Each drive wheel of an 85 kg robot sits on a trailing arm. The arm's pivot bracket must hang under the floor so that the whole drive can be taken out downwards.

- Datum: the pivot's centre in plan, and the floor's underside.
- Floor: M5 nuts on a rectangle 70 mm across by 34 mm along. Over the pivot is an opening 52 x 42 mm.
- Bracket, below: 44 mm wide, with four M5 threads on 33 x 24 mm. Its screws go in from above, with 8.5 mm heads.
- The arm is 16 mm thick. Its rounded front end reaches 11 mm ahead of the pivot, and it rises rearwards through the floor.
- Worst load, with half the robot on one tyre: a tipping moment of 13 N m across the robot.
- Indoor, dusty.
- 200 a year.

This is a flat adapter between two hole patterns with an arm passing through it, so a laser-cut plate does the job without a bend. I take 3 mm S235, tumbled and zinc plated.

The plate is 84 x 56 mm, which leaves 7 mm from the outer holes' centres to the edge. All eight holes are 5.5 mm. The bracket's screw heads stand up into the floor's opening.

A slot 20 mm wide gives the 16 mm arm 2 mm at each side. It starts 14 mm ahead of the pivot, 3 mm clear of the arm's end, and is open at the rear, where the arm climbs through the floor.

The tipping moment puts 13,000/70 = 186 N on one side's screws, 18.5 mm outside the bracket's. Through the two holes there the section is 45 x 3 mm, or 67 mm³, so the stress is about 51 MPa. S235 carries that with a wide margin.

The model, in CadQuery:

```python
"""Hanger plate. Under the floor, with the clevis under it and a slot for the arm; z = 0 is its top."""

import cadquery as cq


def grid(x, y, x0=0, y0=0):
    """Four points at +-x, +-y from (x0, y0)."""
    return [(x0 + i * x, y0 + j * y) for i in (-1, 1) for j in (-1, 1)]


CLEAR = {2: 2.4, 3: 3.4, 4: 4.5, 5: 5.5, 6: 6.6, 8: 9}
FRAME_T = 3
CLEVIS_SCREWS = grid(16.5, 12)
PLATE_W = 84
PLATE_SCREW_X = 35
HANGER_L, HANGER_SCREWS, HANGER_SLOT = 56, grid(PLATE_SCREW_X, 17), (20, 14)


def slab(w, l, r, z0, z1, at=(0, 0)):
    """A block with rounded upright corners."""
    return (
        cq.Workplane("XY", origin=(at[0], at[1], z0))
        .box(w, l, z1 - z0, centered=(True, True, False))
        .edges("|Z")
        .fillet(r)
    )


plate = (
    slab(PLATE_W, HANGER_L, 6, -FRAME_T, 0)
    .cut(slab(HANGER_SLOT[0], HANGER_L, 3, -FRAME_T, 0, (0, HANGER_L / 2 - HANGER_SLOT[1])))
    .faces(">Z")
    .workplane(origin=(0, 0, 0))
    .pushPoints(HANGER_SCREWS + CLEVIS_SCREWS)
    .hole(CLEAR[5])
)

result = plate
```
